- Seals one end of a small air chamber for good.
- The chamber is a moulded ABS tube, 8 mm outside, with a bore of 5 mm at the end face that narrows by 0.6° a side. Datum: that end face, on the bore's axis.
- Air at up to 80 kPa, and vacuum down to 55 kPa, in turn at every stroke.
- A housing wall stands 3.5 mm beyond the end face.
- The first side passage opens into the bore about 3.4 mm from the end face; keep it clear.
- Room temperature, dry air. It is never opened again.
- 60,000 a year, so the joint should take seconds and need no curing.

Load is small: on a 6 mm circle, 80 kPa pushes with 28.3 x 0.08 = 2.3 N. Tightness over many strokes matters more, and so does a quick joint. Adhesive needs time and can run into the bore. I make the plug of ABS, like the chamber, and weld it by ultrasound.

For that it has a ridge under its flange, 0.3 mm high with a 90° edge, on a 6 mm circle. This lies on the chamber's end face, between the 5 mm bore and the 8 mm outside. The edge touches first, melts and spreads into a closed ring.

A spigot of just under 5 mm centres the plug, with a chamfered tip to find the bore. It goes in only 1.5 mm, short of the side passage. The flange is 7 mm across, so melt has room before the chamber's edge, and 1.2 mm thick, well inside the 3.5 mm of space. The plug is injection moulded.

The model, in FreeCAD:

```python
"""Chamber plug."""

import FreeCAD as App
import Part
from FreeCAD import Vector

CHAMBER_D = 8
CHAMBER_BORE = 5
DIRECTOR_D, DIRECTOR_H = 6, 0.3                  # a ridge of 90 degrees under each plug's flange, which melts in the ultrasonic weld

r = CHAMBER_BORE / 2
ridge = [
    Vector(DIRECTOR_D / 2 + DIRECTOR_H, 0, 0),
    Vector(DIRECTOR_D / 2, 0, -DIRECTOR_H),
    Vector(DIRECTOR_D / 2 - DIRECTOR_H, 0, 0),
]
points = [
    Vector(0, 0, 1.2),
    Vector(CHAMBER_D / 2 - 0.5, 0, 1.2),
    Vector(CHAMBER_D / 2 - 0.5, 0, 0),
    *ridge,
    Vector(r - 0.02, 0, 0),
    Vector(r - 0.04, 0, -1.2),
    Vector(r - 0.35, 0, -1.5),
    Vector(0, 0, -1.5),
]
profile = Part.Face(Part.makePolygon(points + points[:1]))
plug = profile.revolve(Vector(0, 0, 0), Vector(0, 0, 1), 360)

result = plug
Part.show(result)
```
